This part shuts the air off in an empty socket and is pushed open by the plug. Distances are forwards from the steel boss that stops it when shut.

- Guide: a 9.8 mm bore from 0 to 4.3.
- Seat: a rubber bead, 11.8 mm across and 0.3 wide, reaching 0.4 behind the boss before it is squeezed.
- Plug: nose 11 mm across. Its tip passes an O-ring, 10.5 inside and centred at 8.8, and comes to rest at 6.0. The air must stay shut until the tip is past the ring's centre.
- Open, it must pass 25 l/s of free air from 6 bar into the plug, which takes about 40 mm² at each narrow place.
- Behind the boss: a 15 mm chamber, and a closing spring 9.0 inside and 10.8 outside.
- Load when shut: 17.2 bar on the bead, 188 N, plus 11 N of spring.
- 100,000 a year.

Air has to pass the seat and then run down the middle of the plug, so the valve is a hollow stem with a closed head. It is turned from 11SMnPb30 bar, cross-drilled and zinc plated; the seat face is cut with the stem to keep them square.

The stem is 9 mm long. The plug stops at 6.0 mm, so it lifts the valve by 3 mm. The bead lets go after the first 0.4 mm, when the tip is 0.2 mm past the O-ring's centre.

A 9.6 mm stem clears the O-ring, and its 7.6 mm bore gives 45 mm². Four 4.8 mm outlets start 0.4 mm from the head; at full lift a little over half of each is clear of the guide, together 40 mm². They stay clear of the rubber.

The 12.8 mm head covers the bead and leaves 48 mm² round it in the chamber. An 8.7 mm peg on its back centres the spring.

The part in OpenSCAD (millimetres):

```openscad
/*
Valve, along z with its front toward +z.

z = 0 is the stem's front end; the boss that the brief measures from meets the head at z = -9.
A name in _AT is a depth behind the socket's nose.
*/

$fn = 96;

PLAY = 0.1;
EDGE = 0.2;
CARBIDE_ANGLE = 140;

// Length of a drill's point.
function point(d, angle = CARBIDE_ANGLE) = d / 2 / tan(angle / 2);

PLUG_GROOVE_L = 13.7;  // from its tip to the latched balls
HOLDER_SEAT_AT = 23;
BALL_AT = 6.6;
PLUG_TIP_AT = BALL_AT + PLUG_GROOVE_L;
HOLDER_FLANGE = 1.2;
BOSS_L = 2.1;
SEAL_AT = HOLDER_SEAT_AT + HOLDER_FLANGE;
HEAD_AT = SEAL_AT + BOSS_L;
VALVE_LIFT = 3;
STEM_D = 9.6;
STEM_BORE = 7.6;
HEAD_D = 12.8;
HEAD_L = 1.5;
PEG_D = 8.7;  // the peg centres the spring
PEG_L = 1.2;
OUTLETS = 4;  // they open to 40 mm2
OUTLET_D = 4.8;
OUTLET_FROM_HEAD = 0.4;
VALVE_AT = PLUG_TIP_AT - VALVE_LIFT;
STEM_L = HEAD_AT - VALVE_AT;
VALVE_L = STEM_L + HEAD_L + PEG_L;
OUTLET_Z = OUTLET_FROM_HEAD + OUTLET_D / 2 - STEM_L;
VALVE_FRONT = [
    [STEM_D - 2 * EDGE, 0],
    [STEM_D, -EDGE],
    [STEM_D, -STEM_L],
    [HEAD_D - 2 * PLAY, -STEM_L],
    [HEAD_D, -STEM_L - PLAY]
];
VALVE_REAR = [
    [HEAD_D, PEG_L - VALVE_L],
    [PEG_D, PEG_L - VALVE_L],
    [PEG_D, 2 * EDGE - VALVE_L],
    [PEG_D - 4 * EDGE, -VALVE_L],
    [0, -VALVE_L]
];
STEM_HOLE_L = STEM_L - OUTLET_FROM_HEAD;
VALVE_INSIDE = [
    [STEM_BORE, 0],
    [STEM_BORE, -STEM_HOLE_L],
    [0, -STEM_HOLE_L - point(STEM_BORE)]
];

// Corners of the half section, from an outline's diameters.
function half(outline) = [for (p = outline) [p[0] / 2, p[1]]];

function reversed(list) = [for (i = [len(list) - 1 : -1 : 0]) list[i]];

// An outline less its hollow, revolved.
module make_bush(outside, inside) {
    rotate_extrude()
        polygon(concat(half(outside), reversed(half(inside))));
}

module outlet() {
    rotate([0, 90, 0])
        cylinder(h = STEM_D, d = OUTLET_D);
}

module outlets() {
    translate([0, 0, OUTLET_Z])
        for (i = [0 : OUTLETS - 1])
            rotate([0, 0, i * 360 / OUTLETS])
                outlet();
}

module valve() {
    difference() {
        make_bush(concat(VALVE_FRONT, VALVE_REAR), VALVE_INSIDE);
        outlets();
    }
}

valve();
```
